Each drive wheel of a small floor robot is a soft tyre on this hub, at the free end of a steel axle. Datum: w along the axle, outward from the middle of the gear case.
- Axle end: 3.96 mm across, with two flats 2.8 apart that start at a shoulder at w 16.0. A groove for a retaining clip begins at w 29.7.
- Tyre: 64 mm outside, 3.5 thick, from w 16.6 to 33.6, moulded on to the hub afterwards.
- The gear case ends at w 12.4 near the axle.
- Load: 8.5 N at the tyre's middle, w 25.1; torque up to 0.25 N m both ways, without play.
- 200,000 a year.

Torque in both directions without play calls for a tight fit on the axle's flats. The bore is 0.03 mm under size across them, straight along 13.1 mm, from the lead-in to the clip's groove. Only its round sides have draft. At 0.25 N m the flats' edges see about 15 MPa, which ABS carries, so a metal insert isn't needed.

The hub is an injection moulding: a boss about 9 mm across, a 2 mm web near the inner side and a rim about 2 mm thick. The rim measures 57 mm, which leaves the tyre its 3.5 mm. Six ribs, 1.4 mm thick, tie boss to rim on the open outer side, where the load's plane lies. They are thinner than the web, so they leave little sink.

The boss starts at the shoulder and ends flush with the groove, so that the clip closes directly on it. A lead-in at the inner end helps it on to the flats.

CAD program (OpenSCAD, mm):

```openscad
// Wheel hub.

$fn = 192;

DRAFT = 0.6; // of bores
ARM_X = 96.7;
TYRE_W = 17;
TYRE_X = 113.3;
RIM_D = 57;
AXLE_D = 4;
AXLE_FLAT = 1.4;
AXLE_GROOVE = 29.7;

HUB_FROM = TYRE_X - ARM_X; // the wheel's inner face, along the axle
FLAT_FROM = HUB_FROM - 0.6;
HUB_WAIST = (FLAT_FROM + AXLE_GROOVE) / 2;
HUB_PRESS = 0.03; // the bore's interference, across its flats and at its waist
WHEEL_END_D = AXLE_D - 0.04;

z0 = HUB_FROM;
z1 = HUB_FROM + TYRE_W;
r = RIM_D / 2;

flat = AXLE_FLAT - HUB_PRESS / 2;
waist = WHEEL_END_D - HUB_PRESS;
mouth = waist + 2 * (HUB_WAIST - FLAT_FROM) * tan(DRAFT);

LEAD_H = 0.6; // the lead-in at the bore's mouth
LEAD_DRAFT = 31;
eps = 0.01;

// A block that narrows on all four sides by the draft on its way up
module drafted_block(x0, x1, y0, y1, height, draft) {
    w = x1 - x0;
    d = y1 - y0;
    inset = 2 * height * tan(draft);
    translate([(x0 + x1) / 2, (y0 + y1) / 2, 0])
        linear_extrude(height = height, scale = [(w - inset) / w, (d - inset) / d])
            square([w, d], center = true);
}

module body() {
    rotate_extrude()
        polygon([
            [0, FLAT_FROM], [4.4, FLAT_FROM], [4.5, z0 + 1],
            [r - 3, z0 + 1], [r - 2, z0], [r - 0.2, z0],
            [r, z1], [r - 1.8, z1], [r - 2.1, z0 + 3],
            [4.5, z0 + 3], [4.3, AXLE_GROOVE], [0, AXLE_GROOVE]
        ]);
}

module spokes() {
    for (k = [0:5])
        rotate([0, 0, 60 * k])
            translate([0, 0, z0 + 2.5])
                drafted_block(3.8, r - 1.2, -0.7, 0.7, z1 - 6 - (z0 + 2.5), 0.6);
}

// The bore's two flats are straight and tight along their whole length; only its round sides have draft
module bore() {
    intersection() {
        rotate_extrude()
            polygon([
                [0, FLAT_FROM - eps], [mouth / 2, FLAT_FROM - eps],
                [mouth / 2, FLAT_FROM], [waist / 2, HUB_WAIST], [mouth / 2, AXLE_GROOVE],
                [mouth / 2, AXLE_GROOVE + eps], [0, AXLE_GROOVE + eps]
            ]);
        translate([-3, -flat, FLAT_FROM - 1])
            cube([6, 2 * flat, AXLE_GROOVE - FLAT_FROM + 2]);
    }
}

module lead_in() {
    slope = tan(LEAD_DRAFT);
    low = eps * slope;
    high = -LEAD_H * slope;
    round_r = mouth / 2 + 0.25;
    flat_y = flat + 0.3;
    translate([0, 0, FLAT_FROM])
        intersection() {
            translate([0, 0, -eps])
                cylinder(h = LEAD_H + eps, r1 = round_r + low, r2 = round_r + high);
            rotate([90, 0, 90])
                linear_extrude(height = 6, center = true)
                    polygon([
                        [-flat_y - low, -eps], [flat_y + low, -eps],
                        [flat_y + high, LEAD_H], [-flat_y - high, LEAD_H]
                    ]);
        }
}

difference() {
    union() {
        body();
        spokes();
    }
    bore();
    lead_in();
}
```
